This half of an optical transceiver's case sheds 2.5 W into 35 °C air blowing across it at 1.5 m/s, and stays below 70 °C; 10,000 are needed a year. In mm from the panel face (x), centreline (y) and optical axis (z, positive toward the cover), it is 121 long and 36 wide, has sides between z = -8.2 and 3.6, and meets cover walls 1.5 thick, 29.5 over their outsides, that end at z = 2.4 on 1.5 foam, with M1.6 screws at (15.2, 0, 5.8) and (108, ±14.7, 1.4). A 17 square chip at x = 72 has its face at z = -1.2, on a 2 mm pad; two optics with 4.8 necks at y = ±6.35 push 40 N each at x = 15.2; and the faceplate brings 2 mm dowels at (y ±14, z -5.8) and M1.6 screws at (±16, 0), pulling 40 N each. In line with the optics, SC plugs enter ports 9.1 wide and 7.5 high, with key slots 2.1 wide and 1 deep toward the fins; the guides beside them end at the base of a latch clip, whose front is at x = 11.15; its hooks reach forward past the panel face, where they need room 11 wide in each port to open. A board 25 wide, between z = 0.4 and 1.4, leaves through the rear wall over a strip of 1.5 foam, 23 x 2.5, at x = 108.8.

Fins, bosses and a bulkhead in one piece, 10,000 times a year, point to die casting. Zinc fills the 1.25 mm floor, and copper and nickel plating let the foam make contact.

The air comes from the side, so 26 fins run crosswise, up to 3.2 mm high at 4 mm pitch. With about 75 cm² of fin flanks and floor, and an assumed 20 W/m²K, 2.5 W adds 17 K, giving 52 °C. A pedestal 0.95 mm high brings the metal to 1.6 mm from the chip, which squeezes the pad by 20%.

Rebates in the side walls go down to z = 1.4, so the cover's walls press the foam to 1.0 mm. Everything inside pulls straight up, mostly with 1° of draft. Only the front face needs a slide, which cores a 2.1 mm hole for one dowel and a 2.6 mm long slot for the other; the slot takes up scatter in their 28 mm spacing. Five M1.6 holes are tapped afterwards.

CAD program (FreeCAD, mm):

```python
"""Housing."""

from math import radians, tan
import FreeCAD as App
import Part
from FreeCAD import Vector

DRAFT = 1
LEAN = tan(radians(DRAFT))
SEAM, PLAY = 0.1, 0.15
PORT_PITCH, PORT_W, PORT_H, KEY_W, KEY_H, KEY_END = 12.7, 9.1, 7.5, 2.1, 1, 2.5
HOOK_ROOM = 11
GUIDE_LEAD = 1.5
PORT_YS = (-PORT_PITCH / 2, PORT_PITCH / 2)
LENGTH, WIDTH, WEB_W = 121, 36, 29.5
FIN_TIP = -8.2
FIN_ROOT = -5
FLOOR = -PORT_H / 2
LEDGE = 3.6
GROOVE_END = 103.2
CASE_END = 111.1
LIP_R = 1.5
FIN_FIRST, FIN_PITCH, FINS, SHORT_FINS, SHORT_BY = 7.4, 4, 26, 3, 0.9
FIN_T, FIN_DRAFT, FIN_R, NOSE_L = 1.9, 5, 0.5, 4
WALL, ROOM_END, CORNER_R, ROOT_R = 1.5, 106.5, 0.8, 0.3
ROOM_W = WEB_W - 2 * WALL
EDGE = 0.25
M16 = 1.6
M16_CORE = 1.25
FRONT_SCREW_X, REAR_SCREW_X, REAR_SCREW_Y = 15.2, 108, 14.7
BOSS_TOP = 5.8
BOSS_D = 4.2
TAP_DEPTH = 4.2
DRILL_DEPTH = 4.9
FACE_SCREW_Y = 16
BOARD_TOP = 1.4
BOARD_T = 1
BOARD_W = 25
CHIP_X, CHIP_W, CHIP_H = 72, 17, 1.6
PAD_GAP = 1.6
BOARD_SEAT = BOARD_TOP - BOARD_T
PEDESTAL_TOP = BOARD_SEAT - CHIP_H - PAD_GAP
FOAM_GAP = 1
SHIELD_L = 23
SHIELD_W = 2.5
SLIT = 0.3
SHIELD_X = (ROOM_END + CASE_END) / 2
WALL_FOOT = BOARD_TOP + FOAM_GAP
DOWEL_D = 2
DOWEL_L = 1.5
DOWEL_Y = 14
DOWEL_Z = -5.8
DOWEL_SLOT = 2.6
FLANGE_D = 6.4
FLANGE_T = 0.8
OSA_NECK_D = 4.8
SADDLE_T = 1.5
CLIP_T = 1.5
SADDLE_X = FRONT_SCREW_X
FLANGE_X = SADDLE_X - SADDLE_T / 2 - FLANGE_T
CLIP_X = FLANGE_X - FOAM_GAP - CLIP_T
SIDES = (-1, 1)
REAR_SCREWS = [(REAR_SCREW_X, side * REAR_SCREW_Y) for side in SIDES]
DOWELS = [(side * DOWEL_Y, DOWEL_Z) for side in SIDES]
WALL_TOP = [(LENGTH, FLOOR), (CASE_END, FLOOR), (CASE_END - (BOARD_TOP - FLOOR) * LEAN, BOARD_TOP),
            (GROOVE_END + (LEDGE - BOARD_TOP) * LEAN, BOARD_TOP), (GROOVE_END, LEDGE), (0, LEDGE)]


def outline(z, points):
    """A closed polygon at height z."""
    return Part.makePolygon([Vector(x, y, z) for x, y in points + points[:1]])


def span(z, x0, x1, width, y=0):
    """A rectangle at height z from x0 to x1, centred on y."""
    y0, y1 = y - width / 2, y + width / 2
    return outline(z, [(x0, y0), (x1, y0), (x1, y1), (x0, y1)])


def drafted(wire, height):
    """A solid that rises from the wire, or sinks if height is negative, and narrows by the draft."""
    end = wire.makeOffset2D(-abs(height) * LEAN).Wires[0].translated(Vector(0, 0, height))
    return Part.makeLoft([wire, end], True, True)


def tapped_holes():
    """Mouths of the housing's M1.6 holes, each with the direction it faces."""
    up, front = Vector(0, 0, 1), Vector(-1, 0, 0)
    return ([(Vector(FRONT_SCREW_X, 0, BOSS_TOP), up)] + [(Vector(x, y, BOARD_TOP), up) for x, y in REAR_SCREWS]
            + [(Vector(0, side * FACE_SCREW_Y, 0), front) for side in SIDES])


def dowels(play):
    """The faceplate's dowel holes, one way up only: a hole for one pin and a slot for the other"""
    depth = DOWEL_L + 3 * play
    (hole_y, hole_z), (slot_y, slot_z) = DOWELS
    radius = (DOWEL_D + play) / 2
    end_radius = radius - depth * tan(radians(2 * DRAFT))
    hole = Part.makeCone(radius, end_radius, depth, Vector(0, hole_y, hole_z), Vector(1, 0, 0))
    half = DOWEL_SLOT / 2 - radius

    def slot_wire(x, r):
        y0, y1 = slot_y - half, slot_y + half
        a, b = Vector(x, y0, slot_z - r), Vector(x, y1, slot_z - r)
        c, d = Vector(x, y1, slot_z + r), Vector(x, y0, slot_z + r)
        return Part.Wire([Part.LineSegment(a, b).toShape(),
                          Part.Arc(b, Vector(x, y1 + r, slot_z), c).toShape(),
                          Part.LineSegment(c, d).toShape(),
                          Part.Arc(d, Vector(x, y0 - r, slot_z), a).toShape()])

    slot = Part.makeLoft([slot_wire(0, radius), slot_wire(depth, end_radius)], True, True)
    return Part.makeCompound([hole, slot])


def plug_guides():
    """The side walls of both ports, from the floor to the hooks' room; their mouths flare, and their rear ends seat the clip"""
    end = CLIP_X - FLOOR * LEAN
    outside = (ROOM_W + WALL) / 2
    mouth, inner = (PORT_PITCH - HOOK_ROOM) / 2, (PORT_PITCH - PORT_W) / 2
    guides = [outline(FLOOR, [(0, -mouth), (GUIDE_LEAD, -inner), (end, -inner),
                              (end, inner), (GUIDE_LEAD, inner), (0, mouth)])]
    mouth, inner = (PORT_PITCH + HOOK_ROOM) / 2, (PORT_PITCH + PORT_W) / 2
    for side in SIDES:
        guides.append(outline(FLOOR, [(0, side * mouth), (GUIDE_LEAD, side * inner), (end, side * inner),
                                      (end, side * outside), (0, side * outside)]))
    return Part.makeCompound([drafted(guide, -WALL_FOOT - FLOOR) for guide in guides])


def saddle():
    """Half of the bulkhead, from the floor to the optical axis, with lead-ins for the flanges that straddle it"""
    thick = SADDLE_T + (PORT_H - FLANGE_D) * LEAN
    bulkhead = drafted(span(FLOOR, SADDLE_X - thick / 2, SADDLE_X + thick / 2, ROOM_W + WALL), -FLOOR)
    bulkhead = bulkhead.makeChamfer(EDGE, [e for e in bulkhead.Edges
                                           if e.CenterOfMass.z > -SEAM and abs(e.CenterOfMass.y) < 1])
    for y in PORT_YS:
        bulkhead = bulkhead.cut(Part.makeCylinder((OSA_NECK_D + PLAY) / 2, 2 * SADDLE_T,
                                                  Vector(SADDLE_X - SADDLE_T, y, 0), Vector(1, 0, 0)))
    return bulkhead


def shield_seat():
    """The slit that clears the board's tracks in the rear wall, and the gasket's pocket in it."""
    width = SHIELD_L + 2 * PLAY
    slit = Part.makeBox(LENGTH - GROOVE_END, width, SLIT, Vector(GROOVE_END, -width / 2, BOARD_SEAT - SLIT))
    half = SHIELD_W / 2 + PLAY
    pocket = drafted(span(BOARD_SEAT, SHIELD_X - half, SHIELD_X + half, width), -FOAM_GAP)
    return slit.fuse(pocket)


# Side view: finned base, rear lip, and walls stepped for the cover's ledge; the sides lean in toward the fins
side_view = [(0, FIN_TIP), (NOSE_L - 0.3, FIN_TIP), (NOSE_L, FIN_ROOT)]
for n in range(FINS):
    x = FIN_FIRST + n * FIN_PITCH
    height = FIN_ROOT - FIN_TIP - SHORT_BY * (n >= FINS - SHORT_FINS)
    root = FIN_T / 2
    tip = root - height * tan(radians(FIN_DRAFT))
    side_view += [(x - root, FIN_ROOT), (x - tip, FIN_ROOT - height),
                  (x + tip, FIN_ROOT - height), (x + root, FIN_ROOT)]
side_view += [(LENGTH, FIN_ROOT), *WALL_TOP]

profile = Part.makePolygon([Vector(x, -WIDTH / 2, z) for x, z in side_view + side_view[:1]])
housing = Part.Face(profile).extrude(Vector(0, WIDTH, 0))
housing = housing.makeFillet(FIN_R, [e for e in housing.Edges
                                     if abs(e.CenterOfMass.y) < 1 and e.CenterOfMass.z < FIN_ROOT + SEAM
                                     and SEAM < e.CenterOfMass.x < CASE_END])
lip_root = Vector(CASE_END, 0, FLOOR)
housing = housing.makeFillet(ROOT_R, [min(housing.Edges, key=lambda e: (e.CenterOfMass - lip_root).Length)])
housing = housing.common(drafted(span(LEDGE, -1, LENGTH + 1, WIDTH), FIN_TIP - LEDGE - 1)).removeSplitter()
housing = housing.makeFillet(LIP_R, [e for e in housing.Edges
                                     if e.CenterOfMass.x > LENGTH - 0.001 and abs(e.CenterOfMass.y) > 1])

# Rebate for the cover's walls and their gaskets, room for ports and board, and the card's way out
rebate = drafted(span(LEDGE, -1, ROOM_END, WEB_W + 2 * SEAM), BOARD_TOP - LEDGE)
room = drafted(span(BOARD_TOP, -1, ROOM_END, ROOM_W), FLOOR - BOARD_TOP)
room = room.makeFillet(ROOT_R, [e for e in room.Edges if e.CenterOfMass.z < FLOOR + SEAM])
way_out = drafted(span(BOARD_TOP, GROOVE_END, LENGTH, BOARD_W + 2 * EDGE), -BOARD_T - SLIT)
housing = housing.cut(rebate).cut(room).cut(way_out).cut(shield_seat()).removeSplitter()

# Plug guides, port divider, key slots, saddle, front boss, chip pedestal and the faceplate's dowel holes
housing = housing.fuse(plug_guides()).removeSplitter()
divider = drafted(span(-WALL_FOOT, GUIDE_LEAD, CLIP_X - SEAM, PORT_PITCH - HOOK_ROOM), 2 * WALL_FOOT - SEAM)
housing = housing.fuse(divider).removeSplitter()
for y in PORT_YS:
    housing = housing.cut(drafted(span(FLOOR, -1, KEY_END, KEY_W, y), -KEY_H))
housing = housing.fuse(saddle()).removeSplitter()
boss = Part.makeCone(BOSS_D / 2, BOSS_D / 2 - (BOSS_TOP - FLOOR) * LEAN, BOSS_TOP - FLOOR,
                     Vector(FRONT_SCREW_X, 0, FLOOR))
housing = housing.fuse(boss).removeSplitter()
rise = PEDESTAL_TOP - FLOOR
core = CHIP_W / 2 - CORNER_R
core_wire = span(FLOOR, CHIP_X - core, CHIP_X + core, 2 * core)
pedestal_foot = core_wire.makeOffset2D(CORNER_R).Wires[0]
pedestal_top = core_wire.makeOffset2D(CORNER_R - rise * tan(radians(5 * DRAFT))).Wires[0]
pedestal = Part.makeLoft([pedestal_foot, pedestal_top.translated(Vector(0, 0, rise))], True, True)
housing = housing.fuse(pedestal).removeSplitter()
reach = CHIP_W / 2 + SEAM
housing = housing.makeFillet(ROOT_R, [e for e in housing.Edges
                                      if abs(e.CenterOfMass.x - CHIP_X) < reach and abs(e.CenterOfMass.y) < reach
                                      and abs(e.CenterOfMass.z - FLOOR) < SEAM])
housing = housing.cut(dowels(SEAM))

for mouth, facing in tapped_holes():
    for diameter, depth in ((M16, TAP_DEPTH), (M16_CORE, DRILL_DEPTH)):
        housing = housing.cut(Part.makeCylinder(diameter / 2, depth, mouth, facing * -1))

result = housing
Part.show(result)
```
